- Gives one hand a hold in the back of a refrigerator of up to 125 kg. Two people carry it, and the pair of these holds takes half the weight: about 310 N each, pulled upward.
- It sits in a back panel of 0.4 mm steel, which can be cut to suit. Datum: the panel's outer face, at a point 30 mm below the cabinet's top edge.
- Behind the panel, the inner liner is at least 52 mm away. An insulation panel begins 23 mm below the datum, and another lies 19 mm above it. The top panel's rear edge is turned down inside the back panel, and ends 15 mm above the datum. Behind one of the two holds rises a wiring harness 12 mm thick; its near side is 24 mm in from the panel's outer face, and its middle 20 mm to the side of the hold's middle.
- Liquid foam is injected behind it after fitting, sets there and bonds to it. None may leak out.
- Indoor use, bare or gloved fingers.
- 120,000 a year.

Four fingers need a recess, and the foam needs a closed wall, so this is a blind cup with a flange. I mould it in ABS, which the foam bonds to.

The opening is 96 × 22 mm and the hollow is 35 mm deep from the flange's face, so that the fingers reach in past their first joint. A hollow of 22 mm would clear the harness where it is, but would take only the fingertips, with about 78 N on each, which is no safe hold for carrying, least of all in gloves. The cup is 26 mm high outside, so it stays clear of the insulation panels above and below, and 2 mm short of the top panel's edge. Its bottom stays 17 mm from the liner, but would run 11 mm into the harness. So I ask the harness's designer to lead it past the hold at least 60 mm to the side of the hold's middle, 40 mm further than it is, which leaves 4 mm beside the cup. Walls are 2 mm. A flange reaches 6 mm past the cup all round and covers the cut edge of the steel. It shuts in the foam only while it is pressed to the panel: the rising foam pushes the cup outward, with 130 N at 0.05 MPa over 100 × 26 mm, and nothing on the part holds it. So the foaming jig's plate must bear on the flange, in a recess just under 2 mm deep.

Lifting presses on the upper wall: 310 N over 96 × 33 mm is 0.10 MPa. That is a lot for light foam alone, so the panel's edge close above the cup has to share it. The cup has 1° of draft and a 3 mm radius round its bottom, and leaves the mould straight.

The fingers pull on the hollow's rim with 310 N, and a sharp corner would cut into them. So the rim has a 2 mm radius, which keeps the wall at 2 mm.

CAD program (CadQuery, mm):

```python
"""Carrying grip."""

import cadquery as cq

GRIP = (100, 35, 26)


def tub(plane, length, width, height, r, draft=1, edge=0, grow=0):
    """A drafted block that narrows along the plane's normal, with corners r and a rounded far edge; grow offsets all faces but its base."""
    base = (
        cq.Sketch()
        .rect(length + 2 * grow, width + 2 * grow)
        .vertices()
        .fillet(r + grow)
    )
    body = cq.Workplane(plane).placeSketch(base).extrude(height + grow, taper=draft)
    if edge:
        body = body.faces("<Y").edges().fillet(edge + grow)
    return body


flange = tub("ZX", GRIP[2] + 12, GRIP[0] + 12, 2, 10)
cup = tub("XZ", GRIP[0], GRIP[2], GRIP[1], 6, edge=3)
hollow = tub("XZ", GRIP[0], GRIP[2], GRIP[1] + 2, 6, edge=3, grow=-2).translate((0, 2, 0))

rim = cq.selectors.BoxSelector((-GRIP[0] / 2, 0, -GRIP[2] / 2), (GRIP[0] / 2, 4, GRIP[2] / 2))  # takes the hollow's edges, not the flange's

result = flange.union(cup).cut(hollow).faces(">Y").edges(rim).fillet(2)  # the fingers pull on this rim
```
